- The track on which a carriage's balls roll, one in each wall of an aluminium frame. 2000 a year.
- Seat: a slot 8.97 mm high and 5 mm deep, open to the frame's inside and at both ends. End plates close it, 1192 mm apart.
- Balls: 5 mm, one row, centres 0.5 mm in front of the wall face and at mid-height of the slot.
- About 160 N on the worst ball, pushing up, down or sideways; 10,000 km of travel.
- A 1 mm wire travels with the balls, its centre 3.15 mm behind theirs.
- The loaded carriage is slid in from one end.
- 0 to 40 °C, greased.

Point contact over 10,000 km calls for hardened bearing steel, so this is a 100Cr6 bar, milled, hardened and ground on its outside. At 9 mm high it presses into the slot 0.03 mm tight.

One row must bear in every direction, so the groove is a gothic arch: two arcs of 2.6 mm radius, 0.52 of the ball, touching it at 45°. A channel 1.6 mm wide at the root clears the wire by 0.3 mm each side and 0.25 mm behind, and leaves 1.6 mm of steel at the back.

The 0.8 mm chamfers on the groove side give the frame's aluminium something to be rolled over. Only then is the groove ground to the size drawn, both tracks of a frame in one clamping: the balls are preloaded by just 0.003 mm, which a groove ground before the 0.03 mm squeeze wouldn't keep. Over the last 2.5 mm the groove falls away by 0.4 mm, so that balls enter without a step.

The bar is 1191 mm long. In the cold the frame shrinks 11 × 10⁻⁶ × 1192 × 20 = 0.26 mm more than the steel, so the end plates still seat on aluminium.

The model, in CadQuery:

```python
"""Raceway, lying along y with its groove up: x runs along the slot's height, z out of the wall, and the balls' centres run on the y axis."""

import math
import cadquery as cq

LENGTH = 1218
PLATE_T = 13
BASE_L = LENGTH - 2 * PLATE_T
BALL_D = 5
PRELOAD = 0.003  # the balls are graded so much larger than their way
ROW_GAP = 0.5
RACE_H = 9
RACE_T = 5
RACE_CHAMFER = 0.8
RACE_LEAD_IN = 0.3
RACEWAY_SHORT = 1
CONTACT_ANGLE, ARCH_R = 45, 0.52 * BALL_D  # gothic arch
ARCH_SHIFT = ARCH_R - (BALL_D - PRELOAD) / 2
ARCH_X = ARCH_SHIFT * math.sin(math.radians(CONTACT_ANGLE))  # the arcs' centres lie at +-ARCH_X
ARCH_Z = ARCH_SHIFT * math.cos(math.radians(CONTACT_ANGLE))
ROOT_W, ROOT_DEPTH = 1.6, 3.9  # channel for grease and the retaining wire, from the balls' centres
RUN_IN_L, RUN_IN_DROP = 2.5, 0.4
SIDES = (1, -1)
length = BASE_L - RACEWAY_SHORT

bar = (
    cq.Workplane("XY")
    .box(RACE_H, length, RACE_T)
    .translate((0, 0, -ROW_GAP - RACE_T / 2))
    .edges("|Y").edges(">Z").chamfer(RACE_CHAMFER)  # under the rolled lips
    .edges("|Y").edges("<Z").chamfer(RACE_LEAD_IN)
)
root = cq.Workplane("XZ").slot2D(2 * ROOT_DEPTH, ROOT_W, 90).extrude(length / 2, both=True)
bar = bar.cut(root)

tip = math.sqrt(ARCH_R**2 - ARCH_X**2)
arch = (
    cq.Workplane("XZ")
    .moveTo(0, ARCH_Z - tip)
    .threePointArc((ARCH_R - ARCH_X, ARCH_Z), (0, ARCH_Z + tip))
    .threePointArc((ARCH_X - ARCH_R, ARCH_Z), (0, ARCH_Z - tip))
    .close()
)
arch_face = cq.Face.makeFromWires(arch.val())
bar = bar.cut(arch.extrude(length / 2 - RUN_IN_L, both=True))

for k in SIDES:  # the groove falls away at both ends and leads the balls in
    ramp = cq.Vector(0, k * RUN_IN_L, -RUN_IN_DROP)
    start = arch_face.translate(cq.Vector(0, k * (length / 2 - RUN_IN_L), 0))
    run_in = cq.Solid.extrudeLinear(start, ramp.normalized() * (2 * RUN_IN_L))
    bar = bar.cut(cq.Workplane(obj=run_in))

result = bar
```
